A fixed pipe leads a 35 mm cable bundle up through the hollow base joint of a robot, and a gear spins round it. Heights count upward from the reducer's lower boss face.

- The pipe is fastened to that face from below: four M4 threads on Ø66, with a 53 × 1.5 O-ring inside them.
- It rises through the reducer's 49.04 mm bore, up to 72.
- Two 45 × 58 × 7 ball bearings carry the gear, at 90 to 97 and 132 to 139, with a sleeve between their inner rings. The rings must slide on from above. A 1 mm spacer and a 45 mm DIN 471 circlip hold them.
- A 42 × 62 × 8 lip seal runs round the pipe at 146 to 154.
- The housing ends at 158, and the pipe must stand above it. A push-on bushing grips the pipe's top 4.5 mm and keeps the leads off its edge.

The gear pushes sideways with up to 640 N at 130. Grease inside, splashes on top. We build 300 a year.

Everything on this pipe slides on from the top, so its diameter steps down upward. It is 49 mm in the reducer, 45 mm under the bearings from 90, and 42 mm for the seal from 146. The bearings therefore pass the seal's track without touching it. The step at 90 is the lower bearing's shoulder, and the circlip groove starts at 140, just above the spacer.

A 38 mm bore leaves 1.5 mm all round the bundle and a 2 mm wall at the top. The side load gives 640 × 130 / 7,370 = 11 MPa at the foot, so the bore can be this wide.

The pipe is turned from C45 bar. The seal track is hardened against the lip, then ground together with the bearing seats. No wheel can grind a sharp corner at 90, and the bearing's edge clears only a 0.3 mm radius. So the seat starts with a relief groove, 2.5 mm wide and 0.3 mm deep, in which the wheel runs out. That leaves 4.5 mm of seat under the lower bearing. The Ø78 × 5 mm flange covers the O-ring and takes four screws. The top ends at 164, 6 mm above the housing.

The seal goes on over a thin, tapered fitting sleeve, which covers the pipe's top and is then drawn off upward. Without it the lip may fold or tear: a 42 mm lip wants a slope of 15 to 25° that starts at about Ø38.5, and the pipe's chamfer starts at Ø40.8. Cut here, that slope would leave 0.25 mm of wall. The assembly bench keeps the sleeve as a tool.

The part in build123d (millimetres):

```python
"""Cable pipe. z = 0 is the underside of the turntable, the housing round the pipe; it lies 76 above the reducer's lower boss face."""

import math
from typing import NamedTuple
from build123d import *

TABLE_Z = 260  # underside of the turntable
STOCK = 3  # on cast faces; this part is turned from bar and has none
SLIDE = 0.01  # the play of the bearings' inner rings on the pipe, g5
LEAD = 0.6  # lead-in chamfer of seats and spigots
PITCH = {2: 0.4, 3: 0.5, 4: 0.7, 5: 0.8, 6: 1, 8: 1.25, 10: 1.5, 12: 1.75, 16: 2}  # ISO coarse threads
CLEAR = {2: 2.4, 3: 3.4, 4: 4.5, 5: 5.5, 6: 6.6, 8: 9, 10: 11, 16: 18}
DRILL_POINT = 140
X, Y, Z = Vector(1, 0, 0), Vector(0, 1, 0), Vector(0, 0, 1)
CUT = Mode.SUBTRACT


def facing(normal, x=0.0, y=0.0, z=0.0):
    """The plane through (x, y, z) that looks along normal. Its own x is X, or Y where it looks along X."""
    return Plane((x, y, z), x_dir=Y if abs(normal.X) > 0.9 else X, z_dir=normal)


def polar(radius, angle):
    return radius * math.cos(math.radians(angle)), radius * math.sin(math.radians(angle))


def ring(pcd, count, start=0.0):
    return [polar(pcd / 2, start + 360 * k / count) for k in range(count)]


class Holes(NamedTuple):
    """Holes that go into a face. kind: drill, tap, ream, or seat (a bored fit with its lead-in)."""
    face: Plane
    spots: list
    d: float
    depth: float
    kind: str = "drill"
    through: bool = False
    sink: tuple = ()  # counterbore: diameter, depth
    fine: float = 0  # pitch of a fine thread

    @property
    def pitch(self):
        return self.fine or PITCH[self.d]

    @property
    def core(self):
        """The drill that goes first."""
        return round(self.d - self.pitch, 2) if self.kind == "tap" else self.d - 0.2 if self.kind == "ream" else self.d

    @property
    def drilled(self):
        """The depth of that drill's full diameter."""
        return self.depth + (0 if self.through else 2.5 * self.pitch if self.kind == "tap" else 1 if self.kind == "ream" else 0)

    def places(self, lift=0.0):
        """Where the screws or pins stand, lift above the face."""
        return [self.face.location * Pos(u, v, lift - (self.sink[1] if self.sink else 0)) for u, v in self.spots]


class Flat(NamedTuple):
    """A machined face: all that stands above it within width x length is taken off, to the given height."""
    face: Plane
    width: float
    length: float
    height: float = STOCK + 3
    radius: float = 0  # corners of a pocket; 0 where the cutter runs out


def half_section(profile, plane=Plane.XY):
    """The face to revolve about the plane's z, from (diameter, z) corners."""
    return Face(Wire.make_polygon([plane.from_local_coords((d / 2, 0, z)) for d, z in profile]))


def spin(profile, plane=Plane.XY, mode=Mode.ADD):
    revolve(half_section(profile, plane), Axis(plane.origin, plane.z_dir), mode=mode)


def disc(d, z0, z1, plane=Plane.XY, mode=Mode.ADD, bore=0):
    spin([(bore, z0), (d, z0), (d, z1), (bore, z1)], plane, mode)


def broken(profile, size=LEAD):
    """A turned section, given anticlockwise, with its square outer corners chamfered."""
    out = []
    for a, b, c in zip(profile[-1:] + profile[:-1], profile, profile[1:] + profile[:1]):
        p, q = Vector((b[0] - a[0]) / 2, b[1] - a[1]), Vector((c[0] - b[0]) / 2, c[1] - b[1])
        if b[0] > 0 and p.normalized().cross(q.normalized()).Z > 0.99 and min(p.length, q.length) > 2.2 * size:
            p, q = p.normalized() * size, q.normalized() * size
            out += [(b[0] - 2 * p.X, b[1] - p.Y), (b[0] + 2 * q.X, b[1] + q.Y)]
        else:
            out.append(b)
    return out


def machine(*features):
    """Cuts flats, seats and holes into the part that is being built."""
    for f in features:
        if isinstance(f, Flat):
            extrude(slab(f.face, f.width, f.length, f.radius), amount=f.height, mode=CUT)
            continue
        over = STOCK if f.sink else 0
        mouth = [(f.d + 2 * LEAD, 0), (f.d, -LEAD)] if f.kind == "seat" else [(f.sink[0], over), (f.sink[0], -f.sink[1]), (f.d, -f.sink[1])] if f.sink else [(f.d, 0)]
        floor = [(f.d, -f.depth)]
        if f.through or f.kind == "seat":
            floor += [(0, -f.depth)]
        else:
            floor += [(f.core, -f.depth), (f.core, -f.drilled)] * (f.kind != "drill")
            floor += [(0, -f.drilled - f.core / 2 / math.tan(math.radians(DRILL_POINT / 2)))]
        tool = Solid.revolve(half_section([(0, over), *mouth, *floor]), 360, Axis.Z)
        add([tool.moved(f.face.location * Pos(u, v)) for u, v in f.spots], mode=CUT)


def slab(plane, width, length, radius=0.0, x=0.0, y=0.0):
    """A rectangle on the plane, with round corners if a radius is given."""
    with BuildSketch(plane) as sketch:
        with Locations((x, y)):
            RectangleRounded(width, length, radius) if radius else Rectangle(width, length)
    return sketch.sketch


BASE_TOP = 188
PIPE_TAPS = Holes(Plane.XY.offset(4), ring(66, 4, 45), 4, 9, "tap")
GEAR_ROOM_H = 68
PIPE_D, PIPE_TRACK, PIPE_BORE, PIPE_FOOT_D, PIPE_FLANGE, PIPE_TOP = 45 - SLIDE, 42, 38, 49, (78, 5), 88
PIPE_BEARING = (45, 58, 7)
PIPE_BEARING_Z = (14, 56)
WHEEL_Z = (46, PIPE_BEARING_Z[1] + PIPE_BEARING[2])
PIPE_LOW = BASE_TOP - TABLE_Z - 4
PIPE_SPACER, PIPE_CIRCLIP = (45.1, 49, 1), (42.5, 1.75, 4.7, 6.7)  # the spacer holds the circlip off the bearing's seal, above the gear
PIPE_CLIP = (PIPE_CIRCLIP[0], WHEEL_Z[1] + PIPE_SPACER[2], 1.85)  # DIN 471 groove
PIPE_STEP = GEAR_ROOM_H + 2  # the seal's track is smaller than the bearings, which pass over it; a fitting sleeve leads the lip over the pipe's top
PIPE_RELIEF = (PIPE_D - 2 * 0.3, PIPE_BEARING_Z[0] + 2.5)  # diameter and top of the groove at the lower bearing's shoulder, where the grinding wheel runs out
PIPE = broken([(PIPE_BORE, PIPE_LOW - PIPE_FLANGE[1]), (PIPE_FLANGE[0], PIPE_LOW - PIPE_FLANGE[1]), (PIPE_FLANGE[0], PIPE_LOW), (PIPE_FOOT_D, PIPE_LOW), (PIPE_FOOT_D, PIPE_BEARING_Z[0]), (PIPE_RELIEF[0], PIPE_BEARING_Z[0]), PIPE_RELIEF, (PIPE_D, PIPE_RELIEF[1]), (PIPE_D, PIPE_STEP), (PIPE_TRACK, PIPE_STEP), (PIPE_TRACK, PIPE_TOP), (PIPE_BORE, PIPE_TOP)])
PIPE_HOLES = Holes(facing(-Z, z=PIPE_LOW - PIPE_FLANGE[1]), PIPE_TAPS.spots, CLEAR[4], PIPE_FLANGE[1], through=True)

with BuildPart() as pipe:
    spin(PIPE)
    disc(PIPE_D + 1, PIPE_CLIP[1], PIPE_CLIP[1] + PIPE_CLIP[2], mode=CUT, bore=PIPE_CLIP[0])
    machine(PIPE_HOLES)

result = pipe.part
```
